Fifty times a year, a desktop robot arm needs a link that carries a crank's motion to a lever on its forearm, with pivots 93.35 mm apart. It works in a 9 mm gap between the forearm and the crank's bar; with the crank's pivot and the face 1 mm from the forearm as zero, it turns there on a brass sleeve 4.9 mm in diameter and 7.4 mm long, flanged on the forearm's side, while at the far end it holds an M3 screw that clamps a like sleeve, turning in the lever, whose end stands 0.6 mm before that face. The pull is 5 N in use and 45 N with the servo stalled and the arm level, several times that where crank and rod nearly line up, indoors and without grease.

A 9 mm gap with 1 mm free on each side leaves 7 mm of thickness, and on a 7.4 mm sleeve that gives 0.4 mm of end play.

The rod is 10 mm wide. Its weakest section is beside the 5 mm eye, where the pull alone gives 45 N / (5 x 7 mm) = 1.3 MPa. The lever lies beside the rod, though, so the pull runs 8 mm off the rod's middle and bends it too: if the eye takes all of that, 45 x 8 / (5 x 7² / 6) = 8.8 MPa, or 10 MPa in all. PLA breaks at about 50 MPa, which leaves room for nearly five times that pull, printed flat so that the layers run along it. That is not enough for every stall: the servo's 1.08 N m on the 30 mm crank pulls with 36 N / sin of the angle between crank and rod, so if the arm is blocked within about 9° of their lining up, the pull can pass 220 N and break the rod. A stronger rod would only narrow that band, so the controller must cross it in free air, with the arm clear of anything that could stop it.

The eye is reamed to 5 mm, since a printed hole is seldom round enough for 0.1 mm of play. In use the sleeve presses on it with 5 / (4.9 x 7) = 0.15 MPa, and the 8 mm offset adds up to 6 x 5 x 8 / (4.9 x 7²) = 1 MPa at the eye's ends. The 1.15 MPa in all is still low enough to run dry at the crank's slow swing.

At the other end an 8 mm boss, 0.6 mm high, meets the lever's sleeve. In it a heat-set insert takes the clamping screw, because a thread cut in PLA would wear when the joint is taken apart.

CAD program (CadQuery, mm):

```python
"""Rod."""

from math import cos, hypot, radians, sin
import cadquery as cq

LEAD_IN = 0.4
INSERT_D = 4
PIVOT_INSERT_L = 5.7
SHAFT_X, SHOULDER_Z, CRANK_Z = -2.5, 147, 102
UPPER_ARM, CRANK, LEVER, LEVER_ANGLE = 93.5, 30, 30.5, 76
ROD_W, ROD_T, ROD_END = 10, 7, 7
LINK_GAP, END_PLAY, PIVOT_BOSS_D = 1, 0.4, 8
PIVOT_D = 5
SLEEVE_BORE = 3.2
SLEEVE_EDGE = 0.3
ELBOW_X = SHAFT_X - UPPER_ARM
LEVER_TIP = (LEVER * cos(radians(LEVER_ANGLE)), LEVER * sin(radians(LEVER_ANGLE)))
LEVER_X, LEVER_Z, PIN_X = ELBOW_X + LEVER_TIP[0], SHOULDER_Z + LEVER_TIP[1], SHAFT_X - CRANK
ROD = hypot(LEVER_X - PIN_X, LEVER_Z - CRANK_Z)


def pivot_bore(body):
    """The eye that turns on a sleeve."""
    return (
        body.faces(">Z").workplane(origin=(0, 0, 0))
        .hole(PIVOT_D)
        .faces("<Z").edges("%CIRCLE").edges(cq.selectors.RadiusNthSelector(-1))
        .chamfer(SLEEVE_EDGE)
    )


def pivot_boss(body):
    """The spacing boss, with the insert that a sleeve is clamped against."""
    boss = (
        cq.Workplane("XY", origin=(ROD, 0, 0))
        .circle(PIVOT_BOSS_D / 2)
        .extrude(END_PLAY - LINK_GAP)
    )
    return (
        body.union(boss)
        .faces("<Z").workplane(origin=(ROD, 0, 0))
        .cboreHole(SLEEVE_BORE, INSERT_D, PIVOT_INSERT_L + 0.5)
    )


rod = (
    cq.Workplane("XY")
    .center(ROD / 2, 0)
    .rect(ROD + 2 * ROD_END, ROD_W)
    .extrude(ROD_T)
    .edges("|Z").fillet(2)
    .faces(">Z").edges().chamfer(LEAD_IN)
)
rod = pivot_bore(rod)
rod = pivot_boss(rod)

result = rod
```
